- Keeps the front of a drum pedal from sliding on carpet, wood and stage floors.
- Lies under a flat steel plate. Datum: the plate's centreline below the beater shaft, x toward the heel. The plate's front edge is at x = −60 and 68 mm wide; it widens to 122 mm at x = −21 and stays so to x = 43.
- Two screw heads, 10 mm across, lie in the plate's underside at (−24, ±29) and must stay within reach of a screwdriver. Two more are at (33, ±50).
- The pad at the heel is 4 mm thick, and the pedal must stand level.
- Load: up to 300 N down in a hard stroke, with forward and backward jerks from the beater.
- Dust, sweat, scraping when the pedal is moved.
- 50,000 a year.

Rubber grips all three floors, and compression moulding gives the profile in one pull. The pad is 4 mm thick to match the heel. It runs from x = −58 to −2 and follows the plate's taper 2 mm or more inside its edge, so no rubber lip catches when the pedal is pushed under a drum. Ending at −2, it stays clear of the rear pair of screws.

The jerks come fore and aft, so the ribs run across. Fifteen grooves at 3.5 mm pitch, 1.8 mm deep, leave lands about 0.9 mm wide at the floor. Under 300 N those lands carry only about 0.2 MPa, so they bite without folding flat. The grooves narrow toward their roots and the sides lean in by 8°, which lets the pad leave the mould.

Two 11 mm holes clear the screw heads, so the screws can be tightened with the pad in place. The smooth upper face is for bonding.

The part in FreeCAD (millimetres):

```python
"""Front pad. Ribbed across, and open over the screws; z = 0 is the bonded face."""

import math

import FreeCAD as App
import Part
from FreeCAD import Vector

CORE_DRAFT = 3
PAD_T = 4
GRIP_PITCH = 3.5
GRIP_DEPTH = 1.8
PAD_HOLE = 11
FRONT_PAD = [(-58, 32), (-23, 55), (-2, 55)]
FRAME_SCREWS = [(33, -50), (33, 50), (-24, -29), (-24, 29)]
HEEL_SCREWS = [(216, 0), (252, -17), (252, 17)]
FRAME_Y = 60

CORNER_R = 4
PAD_DRAFT = 8
UP = Vector(0, 0, 1)
DOWN = Vector(0, 0, -PAD_T)


def both(half):
    """A whole outline from its +y half."""
    return [(x, -y) for x, y in half] + half[::-1]


plan = FRONT_PAD

front, rear = plan[0][0], plan[-1][0]
points = [Vector(x, y, 0) for x, y in both(plan)]

# Outward normal of each side, and the centre of each corner radius
normals = [(b - a).cross(UP).normalize() for a, b in zip(points, points[1:] + points[:1])]
centres = [
    p - (m + n) * (CORNER_R / (1 + m.dot(n)))
    for p, m, n in zip(points, normals[-1:] + normals[:-1], normals)
]

# A straight core, with one drafted section run along the sides and around the corners
core = Part.Face(Part.makePolygon(centres + centres[:1])).extrude(DOWN)
bottom_r = CORNER_R - PAD_T * math.tan(math.radians(PAD_DRAFT))
rim = []
for i, centre in enumerate(centres):
    m, n = normals[i - 1], normals[i]
    section = Part.Face(
        Part.makePolygon(
            [centre, centre + m * CORNER_R, centre + m * bottom_r + DOWN, centre + DOWN, centre]
        )
    )
    rim.append(section.extrude(centres[i - 1] - centre))
    rim.append(section.revolve(centre, UP, math.degrees(m.getAngle(n))))
pad = core.multiFuse(rim).removeSplitter()

groove = [(-1.3, 0), (1.3, 0), (0.3, GRIP_DEPTH), (-0.3, GRIP_DEPTH), (-1.3, 0)]
count = int((rear - front) / GRIP_PITCH) - 1
grooves = []
for i in range(count):
    mid = (front + rear) / 2 + (i - (count - 1) / 2) * GRIP_PITCH
    profile = Part.makePolygon([Vector(mid + x, -FRAME_Y, z - PAD_T) for x, z in groove])
    grooves.append(Part.Face(profile).extrude(Vector(0, 2 * FRAME_Y, 0)))

holes = [
    Part.makeCone(
        PAD_HOLE / 2,
        PAD_HOLE / 2 + PAD_T * math.tan(math.radians(CORE_DRAFT)),
        PAD_T,
        Vector(x, y, 0),
        Vector(0, 0, -1),
    )
    for x, y in FRAME_SCREWS + HEEL_SCREWS
    if front < x < rear
]

result = pad.cut(grooves).cut(holes)
Part.show(result)
```
